A robot's white table carries its load on a raised pattern, a figure of eight made of parallel lines. Please design one of its long lines. Origin: table middle, y along the table.

Its centre line follows a radius of 185 mm round (0, −460) on the left, crosses the table on a straight tangent, and follows a radius of 295 mm round (0, 460) on the right. Both ends stop 20 mm short of the table's long axis. The next line's centre runs 55 mm away, and straps and fingers need 25 mm clear between lines.

The 4 mm table top has 5.5 mm holes at (−38.5, −641), (−79.6, −235.5), (173.4, 178.1) and (61.3, 748.6).

Other load points stand 15 mm above the top, and a flat load must touch all of them. Up to 1,000 N may rest on this line. Nothing may catch on its upper face. 100 a year.

The line is a flat, curved bar of constant height, so I laser-cut it from 15 mm 5052-H32 plate. The plate's thickness gives the load height directly, without milling. Bending a bar to two radii and keeping it flat over 1.4 m would be harder.

It is 22 mm wide. With 55 mm between centres, that leaves 33 mm to the next line. The ends are cut parallel to the table's long axis, so the gap there is an even strip.

The upper face has to stay whole, so all four fixings are M5 threads from below. They are 9.5 mm deep; with the drill's run-out and point, 1.8 mm of metal remains above. The load only presses the bar on the table top, and the screws just keep it in place.

The edges are broken on both faces, and the bar is powder coated. The blank is about 500 × 1,420 mm, and other curved lines can nest inside it.

CAD program (CadQuery, mm):

```python
"""Side stripe."""

import math
import cadquery as cq

LOBE_Y, STRIPE_R, STRIPE_PITCH, STRIPE_W, STRIPE_T, STRIPE_GAP = 460, 240, 55, 22, 15, 20
STRIPE_RADII = (STRIPE_R - STRIPE_PITCH, STRIPE_R, STRIPE_R + STRIPE_PITCH)
CROSSING = math.degrees(math.asin(STRIPE_R / LOBE_Y))  # of the straight runs against the long axis
STRIPE_SCREW_ANGLE = 12
STRIPE_SCREW_RUN = 150
PITCH = {4: 0.7, 5: 0.8, 6: 1, 8: 1.25, 10: 1.5, 12: 1.75, 16: 1.5}
RUN_OUT = 3  # pitches of drilled hole under a blind thread


def sin(angle):
    return math.sin(math.radians(angle))


def cos(angle):
    return math.cos(math.radians(angle))


def tan(angle):
    return math.tan(math.radians(angle))


def tapped(size, depth):
    """Blind threads, with the tap drill's run-out and point."""
    core, deep = (size - PITCH[size]) / 2, depth + RUN_OUT * PITCH[size]
    return (
        cq.Workplane("XZ")
        .polyline([
            (0, 0),
            (size / 2, 0),
            (size / 2, depth),
            (core, depth),
            (core, deep),
            (0, deep + core / tan(59)),
        ])
        .close()
        .revolve(360, (0, 0), (0, 1))
    )


def on_lobe(radius, angle, side=-1):
    """A point of the near lobe, by its angle from the table's end."""
    return cq.Vector(side * radius * sin(angle), -LOBE_Y - radius * cos(angle))


def on_run(radius, run, side=-1):
    """A point of the straight that leaves the near lobe."""
    return on_lobe(radius, 90 + CROSSING, side) + cq.Vector(-side * sin(CROSSING), cos(CROSSING)) * run


def lobe_screws(radius, side):
    return [(p.x, p.y) for p in (on_lobe(radius, STRIPE_SCREW_ANGLE, side), on_run(radius, STRIPE_SCREW_RUN, side))]


def stripe_screws(radius):
    return lobe_screws(radius, -1) + [(-x, -y) for x, y in lobe_screws(2 * STRIPE_R - radius, -1)]


STRIPE_THREAD = 9.5


def lobe_arc(radius, side):
    """From the gap at the table's end round the near lobe to the straight."""
    return on_lobe(radius, math.degrees(math.asin(STRIPE_GAP / radius)), side), on_lobe(radius, 60, side), on_run(radius, 0, side)


def stripe(radius):
    """An S from the left of the near lobe across the middle to the right of the far one."""
    edges = []
    for edge in (radius - STRIPE_W / 2, radius + STRIPE_W / 2):
        near = [(p.x, p.y) for p in lobe_arc(edge, -1)]
        far = [(-p.x, -p.y) for p in lobe_arc(2 * STRIPE_R - edge, -1)]
        edges.append((near, far))
    (near_1, far_1), (near_2, far_2) = edges

    piece = (
        cq.Workplane("XY")
        .moveTo(*near_1[0])
        .threePointArc(near_1[1], near_1[2])
        .lineTo(*far_1[2])
        .threePointArc(far_1[1], far_1[0])
        .lineTo(*far_2[0])
        .threePointArc(far_2[1], far_2[2])
        .lineTo(*near_2[2])
        .threePointArc(near_2[1], near_2[0])
        .close()
        .extrude(STRIPE_T)
    )
    thread = tapped(5, STRIPE_THREAD)
    for x, y in stripe_screws(radius):
        piece = piece.cut(thread.translate((x, y, 0)))
    return piece


def make_side_stripe():
    return stripe(STRIPE_RADII[0])


result = make_side_stripe()
```
